An arm's elbow housing holds two joint cartridges at right angles: the elbow bend and the forearm roll. Take the bend's axis and the face on which its cartridge sits as datum. That cartridge has a 90 mm flange, a 78 mm pilot, eight M3 screws on an 84 mm circle and a dowel, and reaches 59 mm down. The roll's axis runs 44 mm below the face; its cartridge sits 104 mm out from the bend's axis, with an 80 mm flange, 66 mm pilot, eight M3 on 74 mm and a dowel, and reaches 62 mm back. The forearm begins 133 mm out. The peak moment is 82 N m. A cable must be led from one cartridge to the other by hand, through an opening that a snap-in cap for a 78 mm bore closes. 120 a year are needed.

Both seats must be square to each other, and the room between them hollow. So the housing is one A356 sand casting round a single core, with the seats bored and faced on the mill afterwards.

It is two barrels that run into each other. The upright one is 99 mm across and 88 mm deep, which leaves 29 mm under the bend's cartridge for cables and fingers. Its lower end takes the cap.

Behind each seat the core leaves a ring 12 mm thick, enough for M3 threads of 7.5 mm and the tap drill below them. The roll's seat lies 28 mm inside its barrel, so the wall hides the reducer and ends 1 mm before the forearm. That wall is 3 mm thick round an 82 mm bore.

The weakest place is the neck between the barrels, a tube of 70 mm with 4 mm walls. There 82 N m gives about 6 MPa.

The part in CadQuery (millimetres):

```python
"""Elbow. The origin lies on the bend's axis, 8 mm above the face on which its cartridge sits; z points up, and x out toward the forearm."""

import math
import cadquery as cq

FOREARM_DROP = 52
CAST_WALL, BLEND = 4, 8
ELBOW_BARREL = [(-96, 45), (-78, 48.5), (-45, 49.5), (-8, 49)]
ELBOW_LIMB = [(20, 33), (50, 35), (72, 41), (92, 44), (132, 44)]
THREAD, PITCH = 3, 0.5
PIN_D = 3
PIN_OUT = 3.5
PIN_PLAY = 0.1
CUP_FLANGE = 5
LEAD_IN = 0.5
BOLTS, BOLT_START = 8, 22.5
SIZE_20 = (90, 84, 78)  # ring diameter, bolt circle, pilot
SIZE_17 = (80, 74, 66)
PITCH_Z = -3
J4_X = 109
SEAT_RING = 12
CAP_LIP = 4
MIDDLE_CAP = 78
CAP_GROOVE, CORED_LIP = (1.2, 3), 5.5  # depth and width of the groove that is cut behind the lip; the core leaves the lip longer

# Profile planes: local y runs along the axis of the body
BARREL_PLANE = cq.Plane((0, 0, 0), (-1, 0, 0), (0, 1, 0))
LIMB_PLANE = cq.Plane((0, 0, -FOREARM_DROP), (0, 0, -1), (0, -1, 0))


def thinned(rows, wall):
    """Rows of a smooth body, moved inward by a wall that is measured square to the skin."""
    def slope(k):
        a, b = rows[max(k - 1, 0)], rows[min(k + 1, len(rows) - 1)]
        return (b[1] - a[1]) / (b[0] - a[0])

    return [(z, r - wall * math.hypot(1, slope(k))) for k, (z, r) in enumerate(rows)]


def barrel(rows, plane, wall=0):
    """A smooth body of revolution about the plane's y through (y, radius)."""
    points = [(r, z) for z, r in thinned(rows, wall)]
    return (
        cq.Workplane(plane)
        .moveTo(0, points[0][1])
        .lineTo(*points[0])
        .spline(points[1:], includeCurrent=True)
        .lineTo(0, points[-1][1])
        .close()
        .revolve(360, (0, 0), (0, 1))
    )


def seat(size, nest=0):
    """Cutter that takes a cartridge by its ring, which sits on z = 0; nest is how far the ring lies inside the face."""
    d, pcd, pilot = size
    r, depth = pilot / 2, SEAT_RING + 1
    thread_depth = 2 * THREAD + 1.5
    cutter = (
        cq.Workplane("XZ")
        .polyline([(0, 0), (r + LEAD_IN, 0), (r, -LEAD_IN), (r, -depth), (0, -depth)])
        .close()
        .revolve(360, (0, 0), (0, 1))
    )
    if nest:
        cutter = cutter.union(cq.Workplane("XY").circle(d / 2 + 1).extrude(nest + 8))

    # Threads are plain; a blind one ends in its tap drill
    threads = (
        cq.Workplane("XY")
        .polarArray(pcd / 2, BOLT_START, 360, BOLTS)
        .circle(THREAD / 2)
        .extrude(-thread_depth)
    )
    tap_drills = (
        cq.Workplane("XY", origin=(0, 0, -thread_depth))
        .polarArray(pcd / 2, BOLT_START, 360, BOLTS)
        .circle((THREAD - PITCH) / 2)
        .extrude(-3 * PITCH)
    )
    pin = (
        cq.Workplane("XY")
        .moveTo(pcd / 2, 0)
        .circle((PIN_D + PIN_PLAY) / 2)
        .extrude(-(PIN_OUT + 1.5))
    )
    return cutter.union(threads).union(tap_drills).union(pin)


# Skin, with a fillet where the barrel and the limb meet
skin = (
    barrel(ELBOW_BARREL, BARREL_PLANE)
    .union(barrel(ELBOW_LIMB, LIMB_PLANE))
    .edges(cq.selectors.BoxSelector((20, -50, -100), (60, 50, 0)))
    .fillet(BLEND)
)

# Room inside the casting
bottom_z = ELBOW_BARREL[0][0]
room_bottom = bottom_z + CORED_LIP
room_top = PITCH_Z - CUP_FLANGE - SEAT_RING
limb_room = barrel(ELBOW_LIMB, LIMB_PLANE, CAST_WALL).intersect(
    cq.Workplane("XY", origin=(0, 0, -FOREARM_DROP))
    .box(J4_X - CUP_FLANGE - SEAT_RING, 200, 200, centered=(False, True, True))
)
barrel_room = barrel(ELBOW_BARREL, BARREL_PLANE, CAST_WALL).intersect(
    cq.Workplane("XY", origin=(0, 0, room_bottom))
    .box(200, 200, room_top - room_bottom, centered=(True, True, False))
)
room = limb_room.union(barrel_room)

# Ports for the two cartridges and the cap
upper_seat = seat(SIZE_20).translate((0, 0, PITCH_Z - CUP_FLANGE))
forearm_seat = (
    seat(SIZE_17, ELBOW_LIMB[-1][0] - J4_X + CUP_FLANGE)
    .rotate((0, 0, 0), (0, 1, 0), 90)
    .translate((J4_X - CUP_FLANGE, 0, -FOREARM_DROP))
)
cap_bore = (
    cq.Workplane("XY", origin=(0, 0, bottom_z - 8))
    .circle(MIDDLE_CAP / 2)
    .extrude(8 + CAP_LIP + CAP_GROOVE[1])
)
cap_groove = (
    cq.Workplane("XY", origin=(0, 0, bottom_z + CAP_LIP))
    .circle(MIDDLE_CAP / 2 + CAP_GROOVE[0])
    .extrude(CAP_GROOVE[1])
)

result = (
    skin
    .cut(room)
    .cut(upper_seat)
    .cut(cap_bore)
    .cut(cap_groove)
    .cut(forearm_seat)
)
```
